- One of two toothed discs that together drive a plastic track on a small indoor robot; this one sits next to the hub.
- Track: 2 mm steel pins, 17.1 mm apart under pull, nine links a turn. The links have slots for the teeth, 3.4 wide and open to 3.3 beyond the line of the pins.
- Hub: Ø8 spigot in the centre and M2.5 screws at radius 13.7, at 0°, 94°, 180° and 266°.
- The second disc stands 19 mm away on posts over the same screw positions. Both must meet each pin together.
- Load: 17 N of track pull at most, which may fall on one tooth.
- Dry rooms, some grit from the floor.
- Two a year.

Nine links of 17.1 mm put the pins on a 25 mm radius. I cut 27 gaps there instead of nine, so a pin sits in every third. If the seats wear, the track can be laid one gap further on.

Each gap has a 1.15 mm radius for the 2 mm pin and opens at 30° a side, so the pin can leave freely. The teeth end at 26.4 mm, 1.4 mm beyond the pins' circle. A link runs straight from pin to pin, though, and its middle lies only 25 cos 20° = 23.5 mm from the centre. The tooth there reaches 2.9 mm beyond the pins' line, so the slot, open to 3.3 mm, leaves it 0.4 mm.

A 2 mm sheet runs in the 3.4 mm slot with 0.7 mm a side. Even one tooth, over 3 mm wide at the pins' circle, sees less than 10 MPa with 17 N at its tip. Laser-cut 5052 aluminium is enough, tumbled and anodised against grit.

With an odd number of teeth, half a turn would put this disc half a tooth out from its partner. The uneven screw positions rule that out. The centre hole is 8.2 mm, an easy fit on the spigot.

The model, in build123d:

```python
"""Inner sprocket disc."""

import math
from build123d import *

UP = (Align.CENTER, Align.CENTER, Align.MIN)
CUT = Mode.SUBTRACT
M25_CLOSE = 2.7
DISC_D = 52.8
DISC_T = 2
DISC_PLAY = 0.2
TEETH = 27
TEETH_A_LINK = 3
FLANK = 30
POST_CIRCLE = 13.7
POST_SHIFT = 4  # two posts stand so many degrees off square: the discs fit only with their teeth in line
HUB_SPIGOT_D = 8
LINK_PITCH = 17
PIN_D = 2
PIN_PLAY = 0.2
PITCH = LINK_PITCH + PIN_PLAY / 2  # of the pulled track, with each pin at the far side of its bore
PITCH_R = PITCH / 2 / math.sin(math.pi * TEETH_A_LINK / TEETH)
Z = Vector(0, 0, 1)


def facing(point, way, across=None):
    """A place whose z points along way."""
    return Location(Plane(point, x_dir=across, z_dir=way))


def around(radius, angles, z, way):
    return [facing(Vector(radius, 0, z).rotate(Axis.Z, angle), way) for angle in angles]


ORIGIN = [Pos(0, 0, 0)]
POSTS = around(POST_CIRCLE, (0, 90 + POST_SHIFT, 180, 270 - POST_SHIFT), 0, Z)


def boss(places, d, start, end, mode=Mode.ADD):
    """A cylinder along the z of each place."""
    with Locations(*[place * Pos(0, 0, min(start, end)) for place in places]):
        Cylinder(d / 2, abs(end - start), align=UP, mode=mode)


def bore(places, d, start, end):
    boss(places, d, start, end, CUT)


SEAT_R = PIN_D / 2 + 0.15  # bottom of a tooth gap
seat = HUB_SPIGOT_D

flank = math.radians(FLANK)
foot = Vector(-SEAT_R * math.sin(flank), SEAT_R * math.cos(flank))
tip = foot + Vector(math.cos(flank), math.sin(flank)) * 3
with BuildPart() as disc:
    with BuildSketch():
        Circle(DISC_D / 2)
        with PolarLocations(PITCH_R, TEETH):  # a track pin sits in every third gap
            Circle(SEAT_R, mode=CUT)
            Polygon(foot, (foot.X, -foot.Y), (tip.X, -tip.Y), tip, align=None, mode=CUT)
    extrude(amount=DISC_T)
    bore(ORIGIN, seat + DISC_PLAY, 0, DISC_T)
    bore(POSTS, M25_CLOSE, 0, DISC_T)

result = disc.part
```
